- Takes up to 85 W from the flat faces of pulse coils into water, 0.5 l/min, designed for 6 bar.
- Datum: the coils' axis, mm. The gap between the coils' insulating discs is 6.5 high; the discs run from 24.2 to 102 diameter.
- Two headers at (50, 40) and (60, 20) have sockets for the ends, facing −x; the ends stop 5.5 short of the headers' axes.
- Spacers, 6 thick, stand at 100°, 220° and 340° from radius 44 outwards.
- Sensors need a strip 10 either side of the +x axis.
- The bore pulses to 3.7 T: no closed turn round it, and little current through this part and the headers.
- Ends brazed, then cast in resin.
- 160 a year.

A full ring would be the natural shape for a round coil, and a shorted turn. So the tube goes half round the axis at 40 mm radius, turns back on itself and returns at 20 mm. It crosses the coil's face at two radii and encloses no bore.

Tube and headers still form a loop between one disc and the next. Stainless, with its high resistance, keeps that current small, and it resists the water. Tube of 6 x 1 mm fits the 6.5 mm gap with a 4 mm passage, where 0.5 l/min flows at 0.7 m/s.

It is bent from annealed tube. The tightest bend is the return, 10 mm radius or 1.7 diameters. Both ends run out straight and parallel, so the finished tube slides into its two sockets in one move.

The part in FreeCAD (millimetres):

```python
"""Cooling disc. Stainless, so that little current circles through two discs and the headers."""

import FreeCAD as App
import Part
from FreeCAD import Vector

TUBE_D, TUBE_WALL, LOOP_OUTER, LOOP_INNER, LOOP_LEG = 6, 1, 40, 20, 20
HEADERS = [(50, LOOP_OUTER), (60, LOOP_INNER)]
TUBE_STOP = 5.5
d = TUBE_D
bore = TUBE_D - 2 * TUBE_WALL


def line(a, b):
    return Part.LineSegment(Vector(*a), Vector(*b)).toShape()


def arc(a, b, c):
    return Part.Arc(Vector(*a), Vector(*b), Vector(*c)).toShape()


start = (HEADERS[0][0] - TUBE_STOP, LOOP_OUTER)
end = (HEADERS[1][0] - TUBE_STOP, LOOP_INNER)
bend = (LOOP_LEG + (LOOP_OUTER - LOOP_INNER) / 2, -(LOOP_OUTER + LOOP_INNER) / 2)

path = Part.Wire([
    line(start, (0, LOOP_OUTER)),
    arc((0, LOOP_OUTER), (-LOOP_OUTER, 0), (0, -LOOP_OUTER)),
    line((0, -LOOP_OUTER), (LOOP_LEG, -LOOP_OUTER)),
    arc((LOOP_LEG, -LOOP_OUTER), bend, (LOOP_LEG, -LOOP_INNER)),
    line((LOOP_LEG, -LOOP_INNER), (0, -LOOP_INNER)),
    arc((0, -LOOP_INNER), (-LOOP_INNER, 0), (0, LOOP_INNER)),
    line((0, LOOP_INNER), end),
])


def sweep(radius):
    profile = Part.Wire(Part.Circle(Vector(*start), Vector(1, 0, 0), radius).toShape())
    return path.makePipeShell([profile], True, False)


result = sweep(d / 2)
if bore:
    result = result.cut(sweep(bore / 2))

Part.show(result)
```
